- Rides on a plunger at the ankle of a worn frame and ties it to a thin rope from a calf clamp.
- Datum: the plunger's axis, and the ankle plate's inner face.
- Two uses for one part: on one stainless plunger it is pressed over a 4.03 mm seat; on another it slides on 3.96 mm.
- Rests against the plate, round a 4.5 mm hole, and must travel 7 mm to a stop 12 mm from the plate.
- The sliding plunger's 5 mm shoulder and a spring 6.4 mm across bear on its free face.
- The rope hooks on a pressed 3 mm pin that points straight up; it pulls 6.5 mm above the axis, with about 5 N in use.
- A bracket passes 9 mm above the axis.
- Near the floor: dust and damp.
- 20 a year.

The stop leaves 12 mm for a 7 mm stroke, so the collar's rim is 5 mm wide. It is 10 mm across: enough to cover the plate's 4.5 mm hole and to meet the stop, with 4 mm left under the bracket.

One 4 mm bore serves both plungers. It grips the 4.03 mm seat by 0.03 mm and runs on the 3.96 mm shank with 0.04 mm of play.

The rope pulls 6.5 mm off the bore's axis. With a bore only as long as the rim, 5 mm, the collar would stick on the sliding plunger once friction reached 5 / (2 × 6.5) = 0.38, and dry brass on steel has 0.35 to 0.5. So a neck 7 mm long makes the bore 12 mm: it sticks only at 12 / (2 × 6.5) = 0.92, and at a friction of 0.5, 46% of the pull is left to move the collar. It needs no grease, which would hold dust. The neck is 6.6 mm across: enough to seat the 6.4 mm spring, and 0.5 mm clear of the stop, whose nearest corner lies 3.8 mm from the axis.

The neck needs room on both plungers, so their designer is asked for two changes; neither plunger grows longer. On the sliding one, the flange and its shoulder, still 6 mm long, move 7 mm toward the tip, which leaves the spring its length. On the other, the shoulder shrinks from 18 to 11 mm and the 4.03 mm seat follows it, so that the neck grips the seat.

A 3 mm hole goes from the bore out through one side, at the rim's mid-width. The wall there is 3 mm, which gives the rope's pin its press fit.

It is turned from bar in C360 brass, which cuts cleanly and slides on stainless steel without seizing; nickel plating guards its outside against damp. The hole is drilled in a jig. After plating, the hole is reamed to 3 mm H7, as a drill alone can cut wider than the 3.03 mm pin, and the bore to 4 mm H7, so that brass and not nickel runs on the plunger. One outer edge has a 0.3 mm chamfer.

CAD program (FreeCAD, mm):

```python
"""Collar. Z runs along the plunger's axis, from the ankle plate's inner face; X is up when worn."""

import FreeCAD as App
import Part
from FreeCAD import Vector

PLUNGER_D = 4
COLLAR_D = 10
COLLAR_W = 5
COLLAR_NECK = (6.6, 7)  # diameter and length; it passes the stop, and lengthens the bore so that the rope can't jam it
X = Vector(1, 0, 0)

collar = Part.makeCylinder(COLLAR_D / 2, COLLAR_W)
collar = collar.makeChamfer(0.3, [e for e in collar.Edges if e.BoundBox.ZMin > COLLAR_W / 2])
neck = Part.makeCylinder(COLLAR_NECK[0] / 2, COLLAR_NECK[1], Vector(0, 0, COLLAR_W))
collar = collar.fuse(neck).removeSplitter()

bore = Part.makeCylinder(PLUNGER_D / 2, COLLAR_W + COLLAR_NECK[1] + 2, Vector(0, 0, -1))
collar = collar.cut(bore)
collar = collar.cut(Part.makeCylinder(3 / 2, COLLAR_D, Vector(0, 0, COLLAR_W / 2), X))

result = collar
Part.show(result)
```
